One shaft carries the rotor magnets of a 2 kW servo motor and is also its output: 15.9 N m peak, 4,500 rpm, 686 N radial at -25 mm and 196 N axial either way. Stations run rearward from the flange face.

- Output end: 24 h6, from -45 to -5; keyway 8 × 25 mm, 4 mm deep, 5 mm from the tip; M8, 20 mm deep.
- Seal: 30 mm bore, from -2 to 5.
- Bearings: 6206 from 7 to 23, which takes the axial load; 6204 from 144 to 158.
- Magnets: bonded, inner radius 16.55 mm, from 36.5 to 127.5; they need a stop in front.
- Encoder: a 1:10 taper, 9.25 mm at the rear end face at 160, 10 mm engaged, drawn in by an M4 bolt that reaches 17.7 mm in.

The rotor must be balanced in two planes by removing metal. Build 6,000 a year.

The interfaces set most diameters, and stress is low: 686 N × 40 mm at the front bearing gives 27.4 N m, or 10 MPa in 30 mm. Plain C45 is enough. It is turned from bar, hardened where the seal runs, and ground on its seats.

A 36 mm collar from 23 to 36.5 does three jobs. It is the front bearing's shoulder, the magnets' stop and the first balancing land. A circlip groove, 28.6 mm across, holds the bearing the other way.

The magnets sit on a 33 mm step. It runs on to 135, which leaves 7.5 mm of bare steel as the second balancing land. A 26 mm neck then forms the rear bearing's shoulder.

At peak torque the key presses on the keyway with 15.9 N m / 9.7 mm = 1,640 N over 17 × 3.3 mm, about 29 MPa. The encoder's socket is 11.5 mm deep, so the taper seats before it bottoms.

CAD program (FreeCAD, mm):

```python
"""Shaft."""

from math import radians, sqrt, tan

import FreeCAD as App
import Part
from FreeCAD import Vector

LEAD_IN = 0.5
RING_PRESS = 0.01  # both bearing journals k5
PITCH = {2.5: 0.45, 3: 0.5, 4: 0.7, 5: 0.8, 8: 1.25, 10: 1.5}
FRONT_BEARING, FRONT_BEARING_Z = (30, 62, 16), 7  # 6206
REAR_BEARING = (20, 47, 14)
REAR_BEARING_Z = 144
RETAINER_Z = FRONT_BEARING_Z + FRONT_BEARING[2]
CLIP_T = 1.5
CLIP_GROOVE_D = 28.6
CLIP_GROOVE_W = 1.6
CLIP_Z = FRONT_BEARING_Z - CLIP_T
WAVE_Z = REAR_BEARING_Z + REAR_BEARING[2]
SHAFT_D, SHAFT_TIP, SHAFT_SHOULDER, ROOT_R = 24, -45, -5, 1
KEY_W = 8
KEY_L = 25
KEY_DEPTH = 4
KEY_FROM_TIP = 5
TIP_TAP, TIP_DRILL, TIP_MOUTH_D = 20, 24, 9.6
COLLAR_D, CORE_D, NECK_D, TAIL_D, SHAFT_END = 36, 33, 26, 19.6, 160
CORE_END, CORE_ROOT_R = 135, 0.5  # the collar and the core's bare end are the two lands that are drilled to balance the rotor
TAPER_D = 9.25
TAPER = 0.1
SOCKET_L = 11.5
BOLT_TAP_Z = 138
STACK_FRONT = 37
COMB_T = 1
MAGNET_FRONT = STACK_FRONT - COMB_T / 2


def half_section(points):
    """A closed outline of (radius, z) or (radius, z, rounding), to revolve about z."""
    corners = [Vector(point[0], 0, point[1]) for point in points]
    edges = []
    last = corners[0]
    for i in range(1, len(points)):
        corner = corners[i]
        if len(points[i]) == 3:  # only square corners are rounded
            rounding = points[i][2]
            back = (corners[i - 1] - corner).normalize()
            ahead = (corners[i + 1] - corner).normalize()
            start, end = corner + back * rounding, corner + ahead * rounding
            middle = corner + (back + ahead) * (rounding * (1 - sqrt(0.5)))
            edges.append(Part.LineSegment(last, start).toShape())
            edges.append(Part.Arc(start, middle, end).toShape())
            last = end
        else:
            edges.append(Part.LineSegment(last, corner).toShape())
            last = corner
    edges.append(Part.LineSegment(last, corners[0]).toShape())
    return Part.Face(Part.Wire(edges))


def turned(points):
    """The solid of revolution of a half section."""
    return half_section(points).revolve(Vector(0, 0, 0), Vector(0, 0, 1), 360)


def tapped(d, depth, drilled=None):
    """A blind tapped hole from z = 0 downward, with its drill point."""
    r, drilled = round(d - PITCH[d] + 0.01, 1) / 2, drilled or depth + 2 * PITCH[d]
    return turned([(0, 0), (d / 2, 0), (d / 2, -depth), (r, -depth), (r, -drilled), (0, -drilled - r / tan(radians(59)))])


def ring(outside, bore, height):
    return Part.makeCylinder(outside / 2, height).cut(Part.makeCylinder(bore / 2, height))


def shaft_contours():
    """(radius, z) from the tip to the collar, and from the collar to the tail."""
    end, front, rear = SHAFT_D / 2, (FRONT_BEARING[0] + RING_PRESS) / 2, (REAR_BEARING[0] + RING_PRESS) / 2
    return (
        [(end - 0.8, SHAFT_TIP), (end, SHAFT_TIP + 0.8), (end, SHAFT_SHOULDER, ROOT_R), (front - LEAD_IN, SHAFT_SHOULDER), (front, SHAFT_SHOULDER + 1.2),
         (front, RETAINER_Z, ROOT_R), (COLLAR_D / 2, RETAINER_Z)],
        [(COLLAR_D / 2, MAGNET_FRONT), (CORE_D / 2, MAGNET_FRONT, CORE_ROOT_R), (CORE_D / 2, CORE_END - LEAD_IN), (CORE_D / 2 - LEAD_IN, CORE_END),
         (NECK_D / 2, CORE_END, ROOT_R), (NECK_D / 2, REAR_BEARING_Z), (rear, REAR_BEARING_Z, ROOT_R), (rear, WAVE_Z), (TAIL_D / 2, WAVE_Z + 0.8),
         (TAIL_D / 2, SHAFT_END - LEAD_IN), (TAIL_D / 2 - LEAD_IN, SHAFT_END)],
    )


def keyway():
    """The round-ended key slot, from its floor to just clear of the shaft."""
    r, floor = KEY_W / 2, SHAFT_D / 2 - KEY_DEPTH
    low = SHAFT_TIP + KEY_FROM_TIP
    high = low + KEY_L
    a, b = Vector(-r, floor, low + r), Vector(r, floor, low + r)
    c, d = Vector(r, floor, high - r), Vector(-r, floor, high - r)
    outline = Part.Wire([
        Part.Arc(a, Vector(0, floor, low), b).toShape(),
        Part.LineSegment(b, c).toShape(),
        Part.Arc(c, Vector(0, floor, high), d).toShape(),
        Part.LineSegment(d, a).toShape(),
    ])
    return Part.Face(outline).extrude(Vector(0, KEY_DEPTH + 1, 0))


socket = [(TAPER_D / 2, SHAFT_END), ((TAPER_D - TAPER * SOCKET_L) / 2, SHAFT_END - SOCKET_L), (0, SHAFT_END - SOCKET_L)]
part = turned([(0, SHAFT_TIP + TIP_MOUTH_D / 2), (TIP_MOUTH_D / 2, SHAFT_TIP), *sum(shaft_contours(), []), *socket])
part = part.cut(ring(COLLAR_D, CLIP_GROOVE_D, CLIP_GROOVE_W).translated(Vector(0, 0, CLIP_Z)))
tip_hole = tapped(8, TIP_TAP, TIP_DRILL)
tip_hole.Placement = App.Placement(Vector(0, 0, SHAFT_TIP), App.Rotation(Vector(0, 1, 0), 180))
part = part.cut(tip_hole)
part = part.cut(tapped(4, SHAFT_END - BOLT_TAP_Z).translated(Vector(0, 0, SHAFT_END)))
part = part.cut(keyway())

result = part.removeSplitter()
Part.show(result)
```
